This plate takes heat from a joint's drive board to the housing and carries the brake's solenoid. Datum: the joint's axis and the plate's underside; angles run from the cable port.

- It rests on four 6 mm posts with M3 threads, on a 99 mm circle at 45°, 135°, 225° and 315°.
- The housing wall is at 54.8 mm radius. A 43 mm clutch spring turns in the middle, and a star wheel 1.3 mm below.
- The board lies above on a soft pad 0.5 mm thick. Its soldered pins need free fields outward from 41 mm radius: 9 mm wide at 63° and 151°, 7 mm at 122°. At 281° the field is 21 mm wide from 38.5 mm.
- Wires pass outside 46.5 mm radius: 12 mm wide at 0°, 9 mm at 245°.
- The solenoid has an M6 × 0.5 nose, 2 mm long, at 46.5 mm radius and 105°. It pushes with 2 N on a brake pin whose 11 mm head must stop at the underside.

12,000 a year.

Heat has to spread sideways to four posts, so the plate is aluminium sheet. At 12,000 a year one press tool cuts the whole outline, with every notch and hole; only the solenoid's thread is tapped afterwards.

The sheet is 2 mm thick, which matches the solenoid's nose and gives its fine thread four turns against a push of 2 N. Round that hole the underside stays flat, so the plate itself stops the brake pin's head.

The outside radius is 53.5 mm, as much area as the housing allows with 1.3 mm to spare. The middle is open to 46 mm and clears the clutch spring by 1.5 mm all round. Six notches run in from the rim: four for soldered pins, which would otherwise short through the thin pad, and two for wires. Their inner corners are rounded by 1.5 or 2 mm, which suits the punch. Four 3.4 mm holes take the M3 studs.

CAD program (CadQuery, mm):

```python
"""Large cooling plate."""

import math
import cadquery as cq

CLEARANCE = {2.5: 2.9, 3: 3.4, 4: 4.5, 5: 5.5, 6: 6.6}
MODULE = dict(
    post_r=(49.5, 29), post_angles=((45, 135, 225, 315), (60, 180, 300)),  # cap screws and all that stands under them
    brake_r=(46.5, 28.5), brake_angle=(105, 135),  # the tips run about 0.9 clear of posts and fence
    clutch_r=(22, 14),
    notch_r=(46.5, 28.5), notch_w=(12, 9),  # the power plugs pass from the port to the board
    board_r=(53.5, 33),
    plug_r=(45, 26.5), lead_angle=(245, 247),
    plugs=(dict(port_power=63, port_bus=343, tube_power=151, tube_bus=329, motor=281, brake=86, encoder=170, wrist_power=122),
           dict(port_power=80, port_bus=339, tube_power=161, tube_bus=319, motor=275, brake=106, encoder=203)),
    lead_window=(10, 8), motor_notch=((6.5, 21), (4, 11)),  # the notch's reach inward of the motor's socket, and its width
)
SOLENOID_THREAD = 6
COOLING_T = 2


class Module:
    """One column of MODULE."""

    def __init__(self, column):
        self.post_r = MODULE["post_r"][column]
        self.post_angles = MODULE["post_angles"][column]
        self.brake_r = MODULE["brake_r"][column]
        self.brake_angle = MODULE["brake_angle"][column]
        self.clutch_r = MODULE["clutch_r"][column]
        self.notch_r = MODULE["notch_r"][column]
        self.notch_w = MODULE["notch_w"][column]
        self.board_r = MODULE["board_r"][column]
        self.plug_r = MODULE["plug_r"][column]
        self.lead_angle = MODULE["lead_angle"][column]
        self.plugs = MODULE["plugs"][column]
        self.lead_window = MODULE["lead_window"][column]
        self.motor_notch = MODULE["motor_notch"][column]


LARGE = Module(0)


def polar(r, degrees):
    return r * math.cos(math.radians(degrees)), r * math.sin(math.radians(degrees))


def notched_disc(j, notches, thickness, hole=CLEARANCE[3], bore_r=None):
    """The round plate behind the motor. Notches: (angle, radius of the floor, width, corner)."""
    wires = [(0, j.notch_r, j.notch_w, 2), (j.lead_angle, j.notch_r, j.lead_window - 1, 2)]
    disc = cq.Workplane("XY").circle(j.board_r).circle(bore_r or j.clutch_r + 1).extrude(thickness)
    for angle, floor, width, corner in wires + notches:
        notch = (
            cq.Workplane("XY")
            .box(30, width, thickness, centered=(True, True, False))
            .edges("|Z").fillet(corner)
            .translate((floor + 15, 0, 0))
            .rotate((0, 0, 0), (0, 0, 1), angle)
        )
        disc = disc.cut(notch)
    return (
        disc.faces(">Z").workplane(origin=(0, 0, 0))
        .pushPoints([polar(j.post_r, angle) for angle in j.post_angles])
        .hole(hole)
    )


def pin_notches(j):
    """Room for the soldered pins of the power sockets."""
    sizes = {"port_power": (4, 9), "tube_power": (4, 9), "wrist_power": (4, 7), "motor": j.motor_notch}
    return [(j.plugs[name], j.plug_r - reach, width, 1.5) for name, (reach, width) in sizes.items() if name in j.plugs]


j = LARGE

plate = (
    notched_disc(j, pin_notches(j), COOLING_T)
    .faces(">Z").workplane(origin=(0, 0, 0))
    .pushPoints([polar(j.brake_r, j.brake_angle)])
    .hole(SOLENOID_THREAD)
)

result = plate
```
